- Job: hang one corner of a drone's vibration-damped camera frame from the rail above it.
- Datum: the axis of that rail, a carbon tube of 12 mm that runs fore and aft. The part slides on from the rail's end and must then stay put.
- A flat plate, 2 mm thick, is to be carried level. Its top is 88.5 mm below the axis and its centre 16 mm outboard. It has a slot of 8 x 3 mm there, long side across the aircraft, and 2.7 mm holes 7 mm ahead of and behind it.
- Rubber dampers, 12.5 mm across, stand on that plate, ahead of the slot at the front corners and behind it at the rear ones. The nearest two are centred 17 mm from the slot's centre along the rail and 6.6 mm to either side. They carry a second plate, 9.5 mm above the first, whose edge is 10.5 mm from the slot's centre.
- The aircraft's lower plate is 9 mm above the rail's axis.
- Another 12 mm rail runs parallel, 10.5 mm inboard and 88 mm below.
- Load: 20 N downward in steady flight, more in gusts and landings.
- Outdoors. 12,000 a year. Mass counts.

The plate hangs 88.5 mm down and 16 mm to the side, and needs a broad foot across a thin bracket. Cutting that from solid wastes most of the metal. At 12,000 a year it is die-cast in A380.

The body is 6 mm thick, with the parting plane in its middle. Pockets from both sides leave a 1.8 mm web with a window, framed by ribs, and two struts lead to the foot. The cast faces lean 2 to 10° to leave the die.

The eye reaches 8.5 mm above the axis, 0.5 mm under the plate. It is reamed to 12.1 mm to slide, and one M2.5 screw across a cast slit grips the rail.

The foot is 16 x 20 mm, with a rib that gives its two M2.5 threads 7.2 mm of depth. A tenon of 7.8 x 2.8 mm drops 1.8 mm into the slot and centres the plate to 0.1 mm while the screws go in. The screws, 14 mm apart in their 2.7 mm holes, set its direction to within 0.8°; the tenon alone would allow 2.3°. Sole and tenon are milled from cast stock, since the sole decides whether the frame sits level and the tenon has to fit its slot.

CAD program (CadQuery, mm):

```python
"""Hanger."""

import cadquery as cq

CAST_DRAFT = 4
CAST_STOCK = 0.5
CAST_FILLET = 0.7
CLEAR = {2.2: 2.4, 2.5: 2.7, 3: 3.2, 4: 4.2}
LEAD_IN = 0.4
DECK_Z = 360
RAIL_D = 12
TOP_RAIL_X = 77.5
RAIL_BORE, RAIL_CORE = RAIL_D + 0.1, RAIL_D - 0.6  # reamed to slide; as cast
CLAMP_UP = 9
TOP_RAIL_Z = DECK_Z - CLAMP_UP
EYE_T, EYE_R, EYE_PINCH, EYE_EAR, EYE_SLIT, CAST_WEB = 6, 8.5, 12.5, 5, 2.4, 1.8
DAMPER_X = 93.5
DAMPER_Z = 262.5
HANGER_FOOT, TENON, TENON_H = (DAMPER_X - TOP_RAIL_X, DAMPER_Z - TOP_RAIL_Z), (7.8, 2.8), 1.8
SOLE, SOLE_T, SOLE_RIB, SOLE_SCREWS = (16, 20), 2.5, (5.6, 7.5), [(0, -7), (0, 7)]  # the foot reaches toward the dampers


def both_sides(*corners):
    """The corners of a right half, and their mirror images."""
    return [*corners, *((-c[0], *c[1:]) for c in reversed(corners))]


def outline(*corners):
    """A sketch through corners (x, y) or (x, y, radius)."""
    wire = cq.Wire.makePolygon([cq.Vector(c[0], c[1], 0) for c in corners], close=True)
    sketch = cq.Sketch().face(wire)
    for x, y, radius in (c for c in corners if len(c) == 3):
        sketch = sketch.reset().vertices(cq.selectors.NearestToPointSelector((x, y, 0))).fillet(radius)
    return sketch.reset()


def oblong(x0, x1, y0, y1, radius=0):
    return outline(*((x, y, radius) if radius else (x, y) for x, y in ((x0, y0), (x1, y0), (x1, y1), (x0, y1))))


def pad(sketch, start, end, draft, at=(0, 0)):
    """Extrudes a sketch between two heights; it narrows toward the end."""
    return cq.Workplane("XY", origin=(*at, start)).placeSketch(sketch).extrude(end - start, taper=draft)


def rail_bore(length):
    """A sliding seat for a rail, with a lead-in at both ends."""
    r, h = RAIL_BORE / 2, length / 2
    return (
        cq.Workplane("XZ")
        .polyline([(0, -h), (r + LEAD_IN, -h), (r, -h + LEAD_IN), (r, h - LEAD_IN), (r + LEAD_IN, h), (0, h)])
        .close()
        .revolve(360, (0, 0), (0, 1))
    )


EAR_END = -EYE_PINCH - 3.5
EYE = [(EYE_R, EYE_R, 8), (-EYE_R + 3.5, EYE_R, 4), (-EYE_R, EYE_EAR, 2), (EAR_END, EYE_EAR, 1)]
EAR_SEAT = -EYE_PINCH + 2.8  # the pinch screw's seat is faced up to here


def hanger_casting():
    """The upper rail runs through the origin; x outward, y up. Sole, tenon and ear carry stock."""
    (x, y), half, ear = HANGER_FOOT, SOLE[0] / 2, -EYE_EAR - CAST_STOCK
    top = EYE_T / 2
    shape = outline(
        *EYE, (EAR_END, ear, 1), (-EYE_R, ear, 0.8), (-EYE_R, -56, 4),
        (x - half + 1, y + 6, 3), (x - half + 1, y + 1), (x + half - 1, y + 1),
        (x + half - 1, y + 10, 3), (21.5, -56, 3), (21.5, -11, 3), (EYE_R, -11, 2),
    )
    sole = outline(*both_sides(
        (half, -CAST_STOCK - 0.2), (half, SOLE_T, 0.8),
        (SOLE_RIB[0] / 2, SOLE_T, 0.8), (SOLE_RIB[0] / 2, SOLE_RIB[1], 1.5),
    ))
    tenon = cq.Sketch().rect(TENON[0] + 2 * CAST_STOCK, 2 * TENON_H)
    pocket = pad(oblong(-5.5, 18.5, -52.5, -14, 2.5), top, CAST_WEB / 2, 8).faces("<Z").edges().fillet(CAST_FILLET)
    window = outline((-4, -56, 1.5), (x + 1, y + 5, 2.5), (18, -56, 1.5))

    # one side of the parting plane, then its mirror image
    side = (
        pad(shape, 0, top, CAST_DRAFT)
        .cut(pocket)
        .cut(pad(oblong(7, 13, -45, -31, 2.5), CAST_WEB / 2, 0, 10))
        .cut(pad(window, top, 0, 6))
        .cut(pad(cq.Sketch().circle(RAIL_CORE / 2), top, 0, 6))
        .cut(pad(oblong(-20, 0, -EYE_SLIT / 2, EYE_SLIT / 2), top, 0, 6))
        .union(pad(sole, 0, SOLE[1] / 2, 2, HANGER_FOOT))
        .union(pad(tenon, 0, TENON[1] / 2 + CAST_STOCK, CAST_DRAFT, HANGER_FOOT))
    )
    return side.union(side.mirror("XY"))


def make_hanger():
    sole = cq.Workplane("XZ", origin=(*HANGER_FOOT, 0))
    pinch = cq.Workplane("ZX", origin=(-EYE_PINCH, 0, 0))
    around_tenon = sole.rect(2 * SOLE[0], 2 * SOLE[1]).slot2D(*TENON).extrude(TENON_H)
    ear_facing = cq.Workplane("XY").box(EAR_SEAT - EAR_END, 1, 2 * EYE_T).translate(
        ((EAR_END + EAR_SEAT) / 2, -EYE_EAR - 0.5, 0)
    )
    return (
        hanger_casting()
        .cut(around_tenon)
        .cut(ear_facing)
        # The rail's bore and the pinch screw's holes
        .cut(rail_bore(EYE_T))
        .cut(pinch.circle(CLEAR[2.5] / 2).extrude(-EYE_EAR))
        .cut(pinch.circle(2.5 / 2).extrude(EYE_EAR))
        .cut(sole.pushPoints(SOLE_SCREWS).circle(2.5 / 2).extrude(-SOLE_RIB[1]))
    )


result = make_hanger()
```
